- Closes a flat blower from above and carries its whole motor.
- Datum: fan axis; z = 0 at the blower's foot. The housing's top is at z = 11.8; stay below z = 14.
- Brass bearing tube, z = 3.5 to 11.2: 9 across, 10 above z = 8.3, with a knurled flange of 11 above z = 10. A snap ring goes on the shaft above it.
- Housing: two scrolls, 37.6 in inside radius about (-3.7, -3.7) and (3.7, 3.7), with 2 mm walls; an outlet at x = 35.4, up to y = 41.3, and opposite; 1.5 pegs, 0.9 high, at (26.2, 42.2) and opposite; 2 mm screws with 4 mm heads at (22.1, -38), (33.7, 17.5) and opposite.
- Driver board, 0.8 thick, underneath: 46 across, 13.8 hole. Its tail, 9 wide, runs 42.7 out at 130°, its centreline 17.7 from the axis on the 40° side.
- Three motor pins reach z = 12.5 at radius 14.3, at 200, 240 and 280°, and are soldered from above.
- Motor round the tube: core up to z = 8.3; coils from radius 7.3 outwards, up to z = 9.5.
- Motor torque 0.04 N m; 10,000 rpm; UL 94 V-0. 20,000 a year.

The tube must stand square and never work loose, so I mould the lid round it, in PBT-GF30 V0. The plastic grips the knurled flange, and a boss of 13.6 supports the tube down to z = 8.8. That boss also centres the board, with 0.1 mm of play all round.

The plate is 1.2 thick and ends at z = 13. Its outline covers both scrolls and outlets, with a nose over the end of the board's tail. Over the tube a well, 11.6 across and 1.8 deep, leaves room to slide the snap ring on.

Three 4 mm windows let a soldering iron reach the motor's pins. Two small pegs underneath stand 9.2 apart and set the angle of the 9 mm tail, so that the pins find their holes.

The housing's pegs enter 1.7 slots that are open at the lid's edge. The screw holes are 2.4 wide, with shallow 5.6 recesses for the heads.

The model, in FreeCAD:

```python
"""Lid."""

from math import cos, radians, sin, tan

import FreeCAD as App
import Part
from FreeCAD import Vector

BLOWER_H = 13
LID_T = 1.2
WALL_H = BLOWER_H - LID_T
SCROLL_OFF, SCROLL_R, WALL_T = 3.7, 37.6, 2
SCROLL_X, SCROLL_Y = SCROLL_R - SCROLL_OFF, SCROLL_R + SCROLL_OFF  # the scroll's inside, across and along
SIDE_X, SIDE_Y, MOUTH_X, MOUTH_R = SCROLL_X + WALL_T, SCROLL_Y + WALL_T, 35.4, 1.4
EAR, TONGUE = (22.1, -38), (33.7, 17.5)  # screw bosses
BOSSES = [EAR, TONGUE, (-EAR[0], -EAR[1]), (-TONGUE[0], -TONGUE[1])]
FLANK = [(SIDE_X, 12, 20), (SIDE_X, -14.3, SCROLL_R + WALL_T), (27.4, -29, 20), (27.4, -45.5, 5.4)]
EAR_BLEND = [(14, -41.3, 20), (2, -SIDE_Y, 40)]
HOOD = [(MOUTH_X, SIDE_Y, MOUTH_R), (MOUTH_X, 34, 3), (44.5, 29.3, 9)]  # the lid over an outlet
NOSE = [(-19.3, 43, 2), (-17.7, 41, 1), (-9.5, 48, 0.6), (-5.5, SIDE_Y, 3)]  # the lid over the end of the board's tail
PEG = (26.2, 42.2)
PEG_D = 1.5
NICK_D = 1
NICK_OFF = 2.7
RECESS_D, RECESS_DEEP = 5.6, 0.3
SMALL_D = 2
BOARD_ANGLE = 130
BOARD_T = 0.8
TAIL_Y = 17.7
GUIDE_X, GUIDE_PLAY = 30, 0.1  # two pegs under the lid set the tail's angle
HEADER_W = 9
PHASE_R, PHASE_ANGLE, PHASE_STEP = 14.3, -110, 40  # the stator's three pins
PIN_WINDOW = 4
BEARING_W = 3
BEARING_Z = (4.6, 8.2)
TUBE_TOP = BEARING_Z[1] + BEARING_W
COLLAR_D, FLANGE_D, FLANGE_Z = 10, 11, 10
TUBE_BOSS_D, TUBE_BOSS_Z, WELL_D = 13.6, 8.8, 11.6  # the well leaves room to slide the shaft ring on


def polar(r, angle):
    return r * cos(radians(angle)), r * sin(radians(angle))


def flipped(corners, sx, sy):
    """Corners mirrored or turned half round, in the same sense of travel."""
    return [(sx * x, sy * y, *r) for x, y, *r in corners][::sx * sy]


def rounded(corners):
    """The outline through corners, each (x, y, radius), at the lid's underside."""
    bends = []
    for i, (x, y, r) in enumerate(corners):
        corner = Vector(x, y, WALL_H)
        back = (Vector(*corners[i - 1][:2], WALL_H) - corner).normalize()
        ahead = (Vector(*corners[(i + 1) % len(corners)][:2], WALL_H) - corner).normalize()
        half = back.getAngle(ahead) / 2
        start = corner + back * (r / tan(half))
        middle = corner + (back + ahead).normalize() * (r / sin(half) - r)
        end = corner + ahead * (r / tan(half))
        bends.append((start, middle, end))
    edges = []
    for i, (start, middle, end) in enumerate(bends):
        edges.append(Part.LineSegment(bends[i - 1][2], start).toShape())
        edges.append(Part.Arc(start, middle, end).toShape())
    return Part.Wire(edges)


ON_BOARD = App.Placement(
    Vector(0, 0, WALL_H),
    App.Rotation(Vector(0, 0, 1), BOARD_ANGLE) * App.Rotation(Vector(1, 0, 0), 180),
)
PIN_SPOTS = [polar(PHASE_R, PHASE_ANGLE + k * PHASE_STEP) for k in (-1, 0, 1)]
PEG_SLOTS = [(PEG[0], SIDE_Y), (-PEG[0], -SIDE_Y)]
NICKS = [(x + dx, y) for x, y in PEG_SLOTS for dx in (-NICK_OFF, NICK_OFF)]

outline = rounded(HOOD + FLANK + EAR_BLEND + flipped(HOOD + FLANK, -1, -1) + NOSE)
lid = Part.Face(outline).extrude(Vector(0, 0, LID_T))

slot_w = PEG_D + 0.2
slot_run = 2 * (SIDE_Y - PEG[1])
notches = [Part.makeCylinder(NICK_D / 2, LID_T, Vector(x, y, WALL_H)) for x, y in NICKS]
for x, y in PEG_SLOTS:
    notches.append(Part.makeBox(slot_w, slot_run, LID_T, Vector(x - slot_w / 2, y - slot_run / 2, WALL_H)))
for x, y in (PEG, (-PEG[0], -PEG[1])):
    notches.append(Part.makeCylinder(slot_w / 2, LID_T, Vector(x, y, WALL_H)))
lid = lid.cut(notches)

tube_boss = Part.makeCylinder(TUBE_BOSS_D / 2, WALL_H - TUBE_BOSS_Z, Vector(0, 0, TUBE_BOSS_Z))
collar = Part.makeCylinder(COLLAR_D / 2, BLOWER_H - TUBE_BOSS_Z, Vector(0, 0, TUBE_BOSS_Z))
flange = Part.makeCylinder(FLANGE_D / 2, TUBE_TOP - FLANGE_Z, Vector(0, 0, FLANGE_Z))  # knurled
well = Part.makeCylinder(WELL_D / 2, BLOWER_H - TUBE_TOP, Vector(0, 0, TUBE_TOP))
lid = lid.fuse(tube_boss).cut(collar).cut(flange).cut(well)

for x, y in BOSSES:
    hole = Part.makeCylinder((SMALL_D + 0.4) / 2, LID_T, Vector(x, y, WALL_H))
    recess = Part.makeCylinder(RECESS_D / 2, RECESS_DEEP, Vector(x, y, BLOWER_H - RECESS_DEEP))
    lid = lid.cut(hole).cut(recess)

pin_windows = [
    Part.makeCylinder(PIN_WINDOW / 2, LID_T, ON_BOARD.multVec(Vector(x, y, 0)))
    for x, y in PIN_SPOTS
]
guide_off = (HEADER_W + PEG_D + 2 * GUIDE_PLAY) / 2
guides = [
    Part.makeCylinder(PEG_D / 2, BOARD_T, ON_BOARD.multVec(Vector(GUIDE_X, y, 0)), Vector(0, 0, -1))
    for y in (TAIL_Y - guide_off, TAIL_Y + guide_off)
]

result = lid.cut(pin_windows).fuse(guides).removeSplitter()
Part.show(result)
```
